When the ram of a punching machine turns its tool to a new angle, this piece carries the torque from ram to tool. Heights count from the face where the two meet.

- Tool side: a radial groove 10 mm wide and 3 mm deep, open at the rim (36 mm from the axis) and ending 19 mm from the axis with R3 corners. An M3 thread runs through the 9 mm of steel under its floor, 28 mm from the axis.
- Ram side: a groove 10 mm wide and 5 mm deep, in line with the first.
- The tool is offered up to the ram at every change, so the piece must find its groove easily.
- No angular play that can be felt; no cutting load.
- Oil mist, 300 a year.

Two parallel flanks do all the work, so this is a plain block of O1 tool steel. It is milled from flat bar, hardened, and ground to 9.99 mm, which leaves 0.01 mm in a 10 mm groove.

It is 7 mm high: 3 mm sunk in the tool and 4 mm in the ram's groove, 1 mm clear of its floor. At 12 mm long and centred on the thread, it lies between 22 and 34 mm from the axis. Its square corners thus stop where the groove's R3 begins, and its outer end stays inside the rim. Chamfers of 0.5 mm on the ram side lead it in.

One M3 x 10 cap screw holds it. The seat is 3.4 mm deep for a 3 mm head, so nothing touches the ram. That leaves 3.6 mm of key under the head and 6.4 mm of screw in the tool.

CAD program (CadQuery, mm):

```python
"""Key. z = 0 is the face on the floor of the tool's groove, 3 mm inside the tool from where it meets the ram; +Z points to the ram."""

import cadquery as cq

FIT = 0.01  # play of ground fits
ROOT_R = 0.5  # fillet round the bottom of the screw head's seat
KEY_L = 12
KEY_W = 10
KEY_H = 7
KEY_EDGE = 0.5
KEY_CLEAR, KEY_SEAT_D, KEY_SEAT_DEPTH = 3.4, 6.5, 3.4

key = (
    cq.Workplane("XY")
    .box(KEY_L, KEY_W - FIT, KEY_H, centered=(True, True, False))
    .faces(">Z")
    .edges()
    .chamfer(KEY_EDGE)
    .faces(">Z")
    .workplane(origin=(0, 0, KEY_H))
    .cboreHole(KEY_CLEAR, KEY_SEAT_D, KEY_SEAT_DEPTH)
)
key = (
    key.edges("%CIRCLE")
    .edges(cq.selectors.RadiusNthSelector(-1))
    .edges("<Z")
    .fillet(ROOT_R)
)

result = key
```
